A gripper's moving finger is driven by a servo with a horn at each end of its shaft; one part must join both horns to the finger. The horns are 18 mm discs with outer faces 32 mm apart. Each has two M2.5 threads, 6 mm either side of the axis. The finger screws to a flat face, 13 mm from the axis and parallel to it, by two M4 screws 16 mm apart along the shaft's direction and 15.5 mm to the side of the axis. Between the horns sits the servo's case, 26.2 mm high. Its front is flat, 10 mm from the axis, and its rounded nose also reaches 10 mm. Fully open, the finger's face is parallel to the front, with its screws beyond the nose; it closes by swinging 87 degrees across the front. Stall torque is 0.45 N m. We need 20,000 a year, for indoor use.

Holding both horns shares the torque: 0.45 N m over four screws at 6 mm is 19 N each. The part is a U with a side flange, stamped from 2 mm 5052. One die station folds both arms, and a brake then folds the flange.

The arms stand 32.3 mm apart inside, 0.15 mm clear of each horn, so the yoke slides on before the screws draw it tight. Their ends are rounded to the horns' 18 mm and taper to 11 mm at the web. At the slot in each arm the stress is about 6 MPa.

The web's outer face stands 24 mm from the axis, outside the nose's swing. The flange stops 4 mm past its screw holes; with the finger shut, its end passes the servo's front with 2 mm to spare.

The model, in OpenSCAD:

```openscad
// Yoke. Spans the servo's two horns; its side flange carries the moving finger.
// The web's outer face is z = 0; the servo's axis runs along y, at x = 0 and z = 24.

$fn = 96;

grid = 8;
hole_d = 4.1; // M4 clearance
strip_w = 3 * grid;
sheet_t = 2; // every bend has an inner radius of one thickness
corner_r = 2;
fork_play = 0.15; // on each side, between a folded fork and what it spans
horn_face = 16;
horn_screw = 6;
yoke_reach = 24;
yoke_w = 18;
yoke_web = 11;
yoke_hole = 15.5;

pair = [-grid, grid];

back = 2 * sheet_t;
inside = horn_face + fork_play - sheet_t;
pivot = yoke_reach - back;
aside = (yoke_w - yoke_web) / 2;
taper = 25;
eps = 0.01;

// A bend that leaves a sheet along x and turns up, and the next leg:
// its 2D outline has x across the sheet and y up from the end of the bend.
module bend(width, t) {
    translate([0, 0, 2 * t])
        rotate([90, 0, 0])
            linear_extrude(width, center = true)
                polygon(concat(
                    [[-eps, -2 * t]],
                    [for (a = [-90:3:0]) 2 * t * [cos(a), sin(a)]],
                    [[2 * t, eps], [t, eps]],
                    [for (a = [0:-3:-90]) t * [cos(a), sin(a)]],
                    [[-eps, -t]]
                ));
    translate([t, 0, 2 * t])
        rotate([90, 0, 90])
            linear_extrude(t)
                children();
}

// A pierced leg from y = 0, with its far corners rounded.
module leg(length, width, holes, radius = corner_r, d = hole_d) {
    difference() {
        hull() {
            translate([-width / 2, 0])
                square([width, length - radius]);
            for (side = [1, -1])
                translate([side * (width / 2 - radius), length - radius])
                    circle(radius);
        }
        for (p = holes)
            translate(p)
                circle(d = d);
    }
}

// A fork's side, with the holes for the horn and its screws.
module fork() {
    edge = yoke_web / 2;
    axis = -aside;
    difference() {
        polygon(concat(
            [[edge, 0], [-edge, 0], [-edge, 3]],
            [for (a = [-taper:2.5:180])
                [axis - yoke_w / 2 * cos(a), pivot + yoke_w / 2 * sin(a)]]
        ));
        translate([axis, pivot]) {
            circle(2);
            for (x = [horn_screw, -horn_screw])
                translate([x, 0])
                    circle(1.35);
        }
        hull()
            for (y = [-1, 1])
                translate([0, 9 + y * (10 - 3.5) / 2])
                    circle(d = 3.5);
    }
}

union() {
    translate([-aside - yoke_web / 2, -inside, 0])
        cube([yoke_web, 2 * inside, sheet_t]);
    for (side = [0, 1])
        mirror([0, side, 0])
            translate([-aside, inside, 0])
                rotate([0, 0, 90])
                    bend(yoke_web, sheet_t)
                        fork();
    translate([-yoke_w / 2, 0, 0])
        rotate([0, 0, 180])
            bend(strip_w, sheet_t)
                leg(pivot - yoke_hole + grid / 2, strip_w, [for (x = pair) [x, pivot - yoke_hole]]);
}
```
